Culture vessels are closed by loose plastic plugs, which a robot must take out and put back. This tool picks up one plug at a time by vacuum.

- It screws into a shaft of 9.525 mm outside, with an M6 thread 10 mm deep that also brings the vacuum.
- The plug weighs under 1 g. Its flat top flange is 9 mm across, round a mouth that is 5.6 mm at the top and 4.8 mm just below. The hollow is more than 15 mm deep.
- Plugs stand 18 mm apart both ways, and the neighbours must not be touched.
- Vacuum: at least 0.2 bar below ambient.
- The plug must hang straight, so that it finds its 6.6 mm port again.
- Yearly need: 100, for humid air and daily wiping.

Two features do the work: a spigot that centres the plug and a shoulder that seals on its flange. The spigot is 4.2 mm across and 6 mm long, with a chamfered end, so it enters the 4.8 mm mouth with 0.3 of room all round and keeps the plug from tilting far. The flat shoulder is 9 mm across, the same as the flange.

Vacuum comes through a 2.7 mm bore and acts on the 5.6 mm mouth: 24 mm² x 0.02 MPa = 0.5 N. A 1 g plug weighs 0.01 N, so most of that is left for friction in the port.

Above the shoulder the nose widens by a cone to 14 mm. Even that leaves 18 - 7 - 4.5 = 6.5 mm to the next plug. The part is turned from 303 bar in two steps, the nose and then the M6 stud, which is 8 mm long and goes in with thread sealant.

The model, in FreeCAD:

```python
"""Decapper. Its spigot enters a cap, and vacuum holds the cap against the shoulder.
It is drawn upside down: the spigot points along +z, and z = 0 is the face that meets the shaft's end."""

import FreeCAD as App
import Part
from FreeCAD import Vector

PITCH = {2.5: 0.45, 3: 0.5, 4: 0.7, 5: 0.8, 6: 1, 8: 1.25}
DECAPPER_LENGTH = 23
TOOL_STUD = 8
AIR_WAY = 2.7


def spun(profile):
    """Revolves (radius, z) points about Z."""
    points = [Vector(r, 0, z) for r, z in profile]
    face = Part.Face(Part.makePolygon(points + points[:1]))
    return face.revolve(Vector(0, 0, 0), Vector(0, 0, 1), 360)


def stud(d, length):
    """Profile points of a threaded stud under a shoulder at z = 0: tip chamfer, thread, relief."""
    p, r = PITCH[d], d / 2
    return [(r - 0.7 * p, -length), (r, 0.7 * p - length), (r, -2), (r - 0.75 * p, -2), (r - 0.75 * p, 0)]


profile = [(7, 0), (7, 13), (4.5, 17), (2.1, 17), (2.1, DECAPPER_LENGTH - 1.5), (1.6, DECAPPER_LENGTH)]

part = spun([(0, -TOOL_STUD), *stud(6, TOOL_STUD), *profile, (0, profile[-1][1])])
part = part.cut(Part.makeCylinder(AIR_WAY / 2, TOOL_STUD + DECAPPER_LENGTH, Vector(0, 0, -TOOL_STUD)))

result = part
Part.show(result)
```
